Job: protect a 5 mm sensor cable on its way from a moving platen down through a fixed worktop.

Zero is the platen's underside. There you have a thread M14 x 1, 17 mm deep, and above it a 10 mm hole through to the top. The worktop's upper face is 270 mm below zero with the platen up, and 120 mm below with it down. The worktop is 30 mm thick. A fixed guide with a 14.5 mm bore reaches from 70 mm above the worktop's top face to 28 mm below it, and your piece slides in it. The cable must never rub on the guide or the worktop, at either end of the travel. Below the worktop there is free space to 700 mm under the platen. It carries only its own weight and the cable, with some water about. 40 a year.

The worst case is the platen at its top: the worktop's underside is then 300 mm below it. I let the tube hang 320 mm, so the cable always leaves at least 20 mm below the plate. With 15 mm of thread the whole length is 335 mm.

Drawn stainless tube of 14 x 2 mm suits this nearly as bought. Its outside is already smooth enough to slide in the guide, its 10 mm bore matches the hole above, and the 5 mm cable passes with room to spare. So the work is a saw cut, a chamfer and a thread at one end, and a pass over the bore's two edges. The fine 1 mm pitch matters here, as it leaves about 1.4 mm of wall under the thread.

The cable bends over the bore's lower edge at every stroke, and would chafe there if the edge were sharp. So the lower edge has a radius of 1 mm, half the wall, and the upper one a chamfer of 0.5 mm.

CAD program (CadQuery, mm):

```python
"""Cable tube. Takes the platen sensor's cable down through the worktop."""

import cadquery as cq

TUBE_D = 14
TUBE_BORE = 10
TUBE_THREAD = 15
TUBE_L = 335
TUBE_EDGE_R = 1  # the bore's lower edge, which the cable bends over at every stroke
TUBE_CHAMFER = 0.5  # the bore's upper edge

ring = (
    cq.Workplane("XY", origin=(0, 0, TUBE_THREAD - TUBE_L))
    .circle(TUBE_D / 2)
    .circle(TUBE_BORE / 2)
    .extrude(TUBE_L)
)
ring = ring.faces(">Z").edges(cq.selectors.RadiusNthSelector(-1)).chamfer(0.7)
ring = ring.faces(">Z").edges(cq.selectors.RadiusNthSelector(0)).chamfer(TUBE_CHAMFER)
ring = ring.faces("<Z").edges(cq.selectors.RadiusNthSelector(0)).fillet(TUBE_EDGE_R)

result = ring
```
